- Passes a finger's push from a key on a mower's console to switches below, and keeps the key straight and captive.
- Datum: lower end of the console's guide tube; up is positive.
- Tube: bore 12.26 mm at the bottom, narrowing to 11.76 mm at 25.5 mm; outside 16 mm or more.
- Key: its round stem, 8 mm across and slightly tapered, ends at 19.5 mm with a pilot hole for a 3.9 mm screw, head 7.4 mm.
- Below, a rubber pad 16 mm across plugs in with a stem 8.4 mm across and 5 mm long.
- Travel 1.8 mm down; a spring lifts the key with up to 7.4 N.
- A push at the key's end loads the guide sideways with about 20 N.
- No grease supply in service.
- 60,000 a year.

A key pressed at its end tilts and may jam, so this part is made as a long slider. It fills the tube for 25 mm with 0.13 mm of clearance a side, and follows the tube's taper. Acetal slides dry on the console's plastic and moulds accurately.

At the top, a socket 5.5 mm deep takes the key's stem and lines it up. The stem's end lands on a 2.5 mm web, and the screw clamps the two through it from below. The screw's head disappears in the lower bore.

That bore is 7.8 mm at the web and 8.2 mm at the mouth, so it passes the head and still grips the pad's 8.4 mm stem.

A flange 16 mm across and 2 mm thick meets the tube's end. It stops the spring from pushing the key out, and backs the pad over its full width.

The model, in build123d:

```python
"""Key pusher. Screwed to a key's stem, it runs in the console's tube; its flange keeps the key in, and carries the pad.
The tube's lower end, from which the brief measures, lies at z = 217 (CONSOLE_Z)."""

from build123d import *

BIG = (3.9, 3.1, 4.5, 8)
CONSOLE_Z = 217
KEY_STEM_D = 8
KEY_STEM_Z = 236.5
PUSHER_D = 12
PUSHER_TOP = 242
PUSHER_FLANGE = (16, 2)


def outline(*runs):
    """A closed flat face: a list of points is a curve through them, a single point a corner."""
    edges, last, first = [], None, None
    for run in runs:
        points = [Vector(p) for p in (run if isinstance(run, list) else [run])]
        first = points[0] if first is None else first
        if last is not None and (last - points[0]).length > 1e-6:
            edges.append(Edge.make_line(last, points[0]))
        if len(points) > 1:
            edges.append(Edge.make_spline(points))
        last = points[-1]
    if (last - first).length > 1e-6:
        edges.append(Edge.make_line(last, first))
    return Face(Wire(edges))


def turned(*points):
    """A body of revolution about z through (radius, z); a third number rounds that corner."""
    profile = outline(*(p if isinstance(p, list) else p[:2] for p in points))
    for r, z, radius in (p for p in points if isinstance(p, tuple) and p[2:]):
        profile = profile.fillet_2d(radius, [profile.vertices().sort_by_distance((r, z))[0]])
    return Solid.revolve(Plane.XZ * profile, 360, Axis.Z)


r, stem, (flange, t), seat = PUSHER_D / 2, KEY_STEM_D / 2 + 0.12, PUSHER_FLANGE, KEY_STEM_Z - 2.5
with BuildPart() as pusher:
    add(turned((4.1, CONSOLE_Z - t), (flange / 2, CONSOLE_Z - t), (flange / 2, CONSOLE_Z), (r, CONSOLE_Z), (r - 0.24, PUSHER_TOP - 0.5), (r - 0.6, PUSHER_TOP), (stem + 0.4, PUSHER_TOP), (stem + 0.06, PUSHER_TOP - 0.4),
               (stem, KEY_STEM_Z), (BIG[2] / 2, KEY_STEM_Z), (BIG[2] / 2, seat), (3.9, seat)))

result = pusher.part
```
